Upper half of a folding drone's hollow front left arm. Datum: hinge axis, x toward the motor, z from the knuckle's underside, mm.
- Hinge post 6; fixed cap face at z 14.8. A spring, 8.7 outside, pushes up at z 12.5 with up to 61 N.
- Motor at x 120.9, underside z 13: 23 across, four M2 × 4 screws on a 12 circle, a 5 opening round the shaft's clip to stay clear, leads 7.4 to 10.6 from its axis, on the hinge's side.
- The undercover meets it at z 8.5, with 1.7 thread-forming screws at x 19, 53.9 and 88.9 and key notches at x 13.5 and 31. At the screws it has sockets 3.95 across, whose floors meet this half's bosses at z 7.5.
- An 18 lamp board, top at z 5.6, must be held down; holes 1.4 at y ±6.9.
- Five wires, stacked 6.1 high, leave round the post at 230° (arm open) to 101° (folded). A cable tie binds them at x 24; its head catches behind the boss at x 19 when they are pulled.
- A trim strip sinks 0.9 into the top, x 22 to 79.
- Landing: 22 N upward at x 132.
- 30,000 a year.

So many seats in one light shell call for injection moulding; ABS is tough enough. Side walls are 1.2 mm. The roof is 2.1 mm, so 1.2 mm remains under the sunk strip.

At x 20 the landing bends the arm with 22 × 112 = 2,460 N·mm. Closed by its undercover, the box is about 14 × 15 mm and sees under 10 MPa there. The slotted knuckle is weaker and needs a test. Three 3.8 mm bosses take the screws. Keys 5 mm long at x 13.5 and 31 carry the hinge's couple across the seam.

The motor sinks 2 mm into the pod on a 1.6 mm seat, so an M2 × 4 screw gets 2.4 mm of thread. The seat has a 5.5 mm hole for the clip and a slot for the leads. Two posts with thin tips hold and key the lamp board.

The knuckle's wire slot spans 80° to 246°, so the wires stay clear of its ends at both ends of the swing. A 9.2 mm ring on top takes the spring's thrust against the cap.

The model, in CadQuery:

```python
"""Front left arm."""

import math
import cadquery as cq

WALL = 1.2
DRAFT, RIB_DRAFT = 1.0, 0.5
SLOPE = math.tan(math.radians(DRAFT))
COVE = 0.6
GATE_ROOM = 0.6  # clears the stub of a neighbour's gate
GAP = 0.1
PILOT = 1.4
BOSS = 3.8
LEFT, RIGHT = -1, 1
SIDES = (LEFT, RIGHT)
HINGE_X = 41
HINGE_Y = 36
KNUCKLE_R, KNUCKLE_H, PLAY = 8.5, 14.6, 0.2
POST_D = 6
CUP_BORE = 9
SPRING_TOP = KNUCKLE_H - 2.1
THRUST_D = 9.2
WIRE_SLOT, SLOT_POST = (80, 246, 4.6, 11.4), (7.95, 1.5)  # angles of its two round ends, heights; those ends' radius from the axis and diameter
POD_R, POD_DEPTH, MOTOR_SINK, SEAT = 15, 14, 2, 1.6
POD_STEP = (0.3, 1.8)  # the pod's rim stands back so far, so deep
ROOF, ARM_JOINT, SPIGOT = 2.1, 7.5, 1.4
TENONS, TENON_L, TENON_Y = [(13.5, 2.4), (31, 1.3)], 5, (4.55, 5.65)  # place and depth of the keys that carry the hinge's couple across the seam
MOTOR = (-117, 130)
SEAM, POD_TOP = 8.5, 15
# place along the arm (from the motor if negative), half width, top, edge chamfer
ROWS = [
    (0, 7, KNUCKLE_H, 0.6),
    (12, 7, KNUCKLE_H, 0.6),
    (20, 7, 18, 0.8),
    (-28, 6.5, 18, 0.8),
    (-24, 6.5, 18, 0.8),
    (-20, 6.7, 16.8, 0.8),
    (-16, 7.4, 15, 0.8),
    (-13, 8.8, 15, 0.8),
    (-10, 10.6, 15, 0.8),
]
INLAY, INLAY_SINK = [(22, 4.3), (33, 3), (77, 3.4), (79, 2)], 0.9
LAMP_Z = 3.6
LAMP_T = 1.0
LAMP_PEG = 6.9
MOTOR_R = 11.5
MOTOR_BOLTS = [(6 * math.cos(math.radians(a)), 6 * math.sin(math.radians(a))) for a in (45, 135, 225, 315)]  # 4 x M2 on a 12 circle

length = math.dist(MOTOR, (-HINGE_X, HINGE_Y))
arm_screws = [19, (length - 13) / 2, length - 32]
seat, lamp, top = POD_TOP - MOTOR_SINK, POD_TOP - POD_DEPTH + LAMP_Z, max(row[2] for row in ROWS)


def polar(r, angle):
    return r * math.cos(math.radians(angle)), r * math.sin(math.radians(angle))


def sense(points):
    """1 for an anticlockwise outline, -1 for a clockwise one."""
    return 1 if sum(a[0] * b[1] - a[1] * b[0] for a, b in zip(points, points[1:] + points[:1])) > 0 else -1


def post(x, y, root, tip, d, draft=RIB_DRAFT):
    """A round boss or core pin, d across at its root and narrowing towards its tip."""
    h = abs(tip - root)
    base, axis = cq.Vector(x, y, root), cq.Vector(0, 0, math.copysign(1, tip - root))
    if not draft:
        return cq.Solid.makeCylinder(d / 2, h, base, axis)
    return cq.Solid.makeCone(d / 2, d / 2 - h * math.tan(math.radians(draft)), h, base, axis)


def prism(points, root, tip, draft=RIB_DRAFT, inset=0.0):
    """A polygon, drawn in by inset at its root and narrowing towards its tip."""
    turn = sense(points)

    def ring(z, by):
        corners = []
        for a, b, c in zip(points[-1:] + points[:-1], points, points[1:] + points[:1]):
            m, n = (cq.Vector(p[1] - q[1], q[0] - p[0], 0).normalized() * turn for p, q in ((a, b), (b, c)))
            corners.append(cq.Vector(b[0], b[1], z) + (m + n) * (by / (1 + m.dot(n))))
        return corners

    low, high = ring(root, inset), ring(tip, inset + abs(tip - root) * math.tan(math.radians(draft)))
    walls = [[low[k - 1], low[k], high[k], high[k - 1]] for k in range(len(low))]
    faces = [cq.Face.makeFromWires(cq.Wire.makePolygon(corners, close=True)) for corners in [low, high, *walls]]
    return cq.Solid.makeSolid(cq.Shell.makeShell(faces))


def block(x0, x1, y0, y1, root, tip, draft=RIB_DRAFT):
    return prism([(x0, y0), (x1, y0), (x1, y1), (x0, y1)], root, tip, draft)


def under(profile, floor=-20):
    """All that lies below a line in the side view."""
    outline = [*profile, (profile[-1][0], floor), (profile[0][0], floor)]
    return cq.Workplane("XZ").polyline(outline).close().extrude(120, both=True)


def arm_half(inset):
    """The beam with knuckle and pod, above the seam; with an inset, the room in it."""
    base = SEAM - bool(inset)
    roof = ROOF * inset / WALL
    pod = POD_TOP - (MOTOR_SINK + SEAT) * inset / WALL
    knuckle = KNUCKLE_H - roof
    sections = []
    for s, half, row_top, edge in ROWS:
        far = pod if inset and -16 <= s < 0 else row_top - roof
        w = half - inset + SLOPE * bool(inset)
        lean = w - SLOPE * abs(far - edge - base)
        right = [(w, base), (lean, far - edge), (lean - edge, far)]
        outline = right + [(-y, z) for y, z in right[::-1]]
        section = cq.Wire.makePolygon([cq.Vector(s % length, y, z) for y, z in outline], close=True)
        if inset == WALL:
            section = section.fillet2D(COVE, [v for v in section.Vertices() if abs(v.Center().z - far) < 1e-5])
        sections.append(section)

    half_arm = cq.Workplane(obj=cq.Solid.makeLoft(sections, True))
    for x, r, far, edge in ((0, KNUCKLE_R, knuckle, 0.4), (length, POD_R, pod, 1)):
        if r == POD_R and not inset:
            half_arm = half_arm.union(post(x, 0, base, far - POD_STEP[1], 2 * r, DRAFT))
            r -= POD_STEP[0]
        drum = cq.Workplane(obj=post(x, 0, base, far, 2 * (r - inset), DRAFT))
        half_arm = half_arm.union(drum.edges(">Z").fillet(COVE if inset else edge))
    return half_arm


def wire_slot():
    a, b, root, tip = WIRE_SLOT
    outer = [polar(12, a + (b - a) * k / 4) for k in range(5)]
    inner = [polar(6.3, b - (b - a) * k / 4) for k in range(5)]
    return cq.Workplane("XY", origin=(0, 0, root)).polyline(outer + inner).close().extrude(tip - root)


inner = cq.Workplane(obj=post(0, 0, SPRING_TOP, KNUCKLE_H, CUP_BORE, 0))  # the spring's seat
for k, s in enumerate(arm_screws):  # bosses with gussets, but none where the cable tie sits
    foot = ARM_JOINT + SPIGOT + PLAY
    gusset = cq.Workplane(obj=block(s - 7, s + (7 if k else 0), -0.5, 0.5, foot, top, -RIB_DRAFT))
    gusset = gusset.cut(under([(s - 7.5, top), (s - 2.2, foot), (s + 2.2, foot), (s + 7.5, top)]))
    inner = inner.union(post(s, 0, ARM_JOINT, top, BOSS, -RIB_DRAFT)).union(gusset)
for s, depth in TENONS:  # the arm's keys and their backing
    for side in SIDES:
        x0, x1 = s - TENON_L / 2, s + TENON_L / 2
        key = cq.Workplane(obj=block(x0, x1, TENON_Y[0] * side, TENON_Y[1] * side, SEAM, SEAM - depth))
        inner = (
            inner
            .union(block(x0, x1, TENON_Y[0] * side, 8 * side, SEAM, top, -RIB_DRAFT))
            .union(key.edges("<Z").edges("|Y").chamfer(0.3))
        )
for side in SIDES:  # posts that key the lamp board and hold it down
    inner = (
        inner
        .union(post(length, LAMP_PEG * side, lamp + LAMP_T, seat, 2.3, -RIB_DRAFT))
        .union(post(length, LAMP_PEG * side, lamp + LAMP_T, lamp + GAP, 1.25, 5))
    )
inner = inner.intersect(arm_half(WALL / 2).union(block(0.1, length + 5, -9, 9, 2, SEAM, 0)))

outside = arm_half(0)
shell = outside.cut(arm_half(WALL)).cut(wire_slot()).union(inner)
for angle in WIRE_SLOT[:2]:  # the wire slot's two round ends
    slot_post = post(*polar(SLOT_POST[0], angle), SEAM, WIRE_SLOT[3] + 0.5, SLOT_POST[1], -RIB_DRAFT)
    shell = shell.union(outside.intersect(slot_post))
shell = (
    shell
    .union(post(0, 0, KNUCKLE_H - 0.5, KNUCKLE_H + PLAY - 0.02, THRUST_D, 0))  # the ring that the spring holds against the cap
    .cut(post(0, 0, KNUCKLE_H + PLAY, SEAM, POST_D + PLAY, -RIB_DRAFT))
)
for s in arm_screws:
    shell = shell.cut(post(s, 0, ARM_JOINT, ARM_JOINT + 5.4, PILOT))
shell = shell.cut(post(length, 0, seat, POD_TOP + 1, 2 * MOTOR_R + 1, -DRAFT))

# motor seat: clip hole, screw holes and the leads' slot
for x, y, d in [(0, 0, 5.5), *[(*p, 2.2) for p in MOTOR_BOLTS]]:
    shell = shell.cut(post(length + x, y, seat + 1, seat - SEAT - 0.5, d, 0))
shell = shell.cut(block(length - 11, length - 7.4, -2.6, 2.6, seat + 1, seat - SEAT - 0.5))

# the inlay is gated from below, over the arm's middle boss
inlay_outline = INLAY + [(x, -y) for x, y in INLAY[::-1]]
shell = (
    shell
    .cut(prism(inlay_outline, top - INLAY_SINK, top + 1, -DRAFT, -GAP))
    .cut(post(arm_screws[1], 0, top - INLAY_SINK, top - INLAY_SINK - GATE_ROOM, 2.8, 10))
)

result = shell
```
